As a contactor's pole opens, an arc stands on its fixed contact tip. The runner must lead the arc's foot away from there, outward and up to the arc plates.

Measure outward from the pole's centre and up from the copper bar that carries the runner. The bar is 16 mm wide. The tip ends at 22 mm and is 2 mm high. An M5 screw holds the bar at 41 mm; it is fitted after the runner, has a 10 mm washer, and its head reaches 3.25 mm up. The lowest arc plate lies 8 mm up and starts at 27 mm. A sill of the arc cover starts at 46.6 mm, with its top 5 mm up. The moving contact's horn slopes at 35 degrees.

The pole switches motor circuits at 400 V; its thermal current is 250 A. We'll need 180,000 a year.

Steel melts some 400 °C above copper, so the arc's foot wears it less, and the runner carries little current except while an arc burns. I stamp it from 1.5 mm DC01 strip, plated so that it can be brazed and doesn't rust.

It starts 0.4 mm from the tip and 0.5 mm below its face, so the arc steps over easily but the moving tip never lands on it. About 4.3 mm lies flat on the bar for the braze. Then it climbs 3.5 mm at 35 degrees, like the horn opposite. Its top is then 5 mm up, level with the sill and 3 mm below the first plate.

It has to run past the bar's screw to reach the sill, so its outer end is a fork, 10.6 mm wide inside. The 10 mm washer passes through, and the screw's head lies 1.75 mm below the runner's top, out of the arc's way. The bends have an inner radius of one thickness.

CAD program (FreeCAD, mm):

```python
"""Arc runner. Leads the arc's foot up to the plates; the contact screw lies sunk in its fork."""

from math import cos, radians, sin, tan
import FreeCAD as App
import Part
from FreeCAD import Vector

BAR_W = 16
BAR_SCREW_Y = 41
HORN_ANGLE = 35
RUNNER_T, RUNNER_START, RUNNER_KNEE, RUNNER_END, RUNNER_RISE, RUNNER_FORK = 1.5, 22.4, 27.4, 46, 3.5, 10.6

crest = RUNNER_KNEE + RUNNER_RISE / tan(radians(HORN_ANGLE))
low, high = RUNNER_T / 2, RUNNER_T / 2 + RUNNER_RISE

# Bends, with their radius at mid-thickness
bend_r = 1.5 * RUNNER_T
inner_r, outer_r = bend_r - RUNNER_T / 2, bend_r + RUNNER_T / 2
setback = bend_r * tan(radians(HORN_ANGLE / 2))
knee_centre = Vector(-BAR_W / 2, RUNNER_KNEE - setback, low + bend_r)
crest_centre = Vector(-BAR_W / 2, crest + setback, high - bend_r)


def bend(centre, radius, start, end):
    """Arc in the YZ plane; angles in degrees from straight down, towards +y."""
    angles = [radians(a) for a in (start, (start + end) / 2, end)]
    return Part.Arc(*[centre + Vector(0, radius * sin(a), -radius * cos(a)) for a in angles])


def line(start, end):
    return Part.LineSegment(start, end)


knee_under = bend(knee_centre, outer_r, 0, HORN_ANGLE)
crest_under = bend(crest_centre, inner_r, 180 + HORN_ANGLE, 180)
crest_top = bend(crest_centre, outer_r, 180, 180 + HORN_ANGLE)
knee_top = bend(knee_centre, inner_r, HORN_ANGLE, 0)

start_under = Vector(-BAR_W / 2, RUNNER_START, low - RUNNER_T / 2)
start_top = Vector(-BAR_W / 2, RUNNER_START, low + RUNNER_T / 2)
end_under = Vector(-BAR_W / 2, RUNNER_END, high - RUNNER_T / 2)
end_top = Vector(-BAR_W / 2, RUNNER_END, high + RUNNER_T / 2)

outline = [
    line(start_under, knee_under.StartPoint),
    knee_under,
    line(knee_under.EndPoint, crest_under.StartPoint),
    crest_under,
    line(crest_under.EndPoint, end_under),
    line(end_under, end_top),
    line(end_top, crest_top.StartPoint),
    crest_top,
    line(crest_top.EndPoint, knee_top.StartPoint),
    knee_top,
    line(knee_top.EndPoint, start_top),
    line(start_top, start_under),
]
profile = Part.Face(Part.Wire([curve.toShape() for curve in outline]))
runner = profile.extrude(Vector(BAR_W, 0, 0))

# Fork, open at the runner's end
fork_r = RUNNER_FORK / 2
fork_end = 2 * RUNNER_END - BAR_SCREW_Y
right, left = Vector(fork_r, BAR_SCREW_Y, 0), Vector(-fork_r, BAR_SCREW_Y, 0)
fork_arc = Part.Arc(left, Vector(0, BAR_SCREW_Y - fork_r, 0), right).toShape()
fork_sides = Part.makePolygon([right, Vector(fork_r, fork_end, 0), Vector(-fork_r, fork_end, 0), left])
fork = Part.Face(Part.Wire([fork_arc] + fork_sides.Edges)).extrude(Vector(0, 0, RUNNER_RISE + RUNNER_T))

result = runner.cut(fork).removeSplitter()
Part.show(result)
```
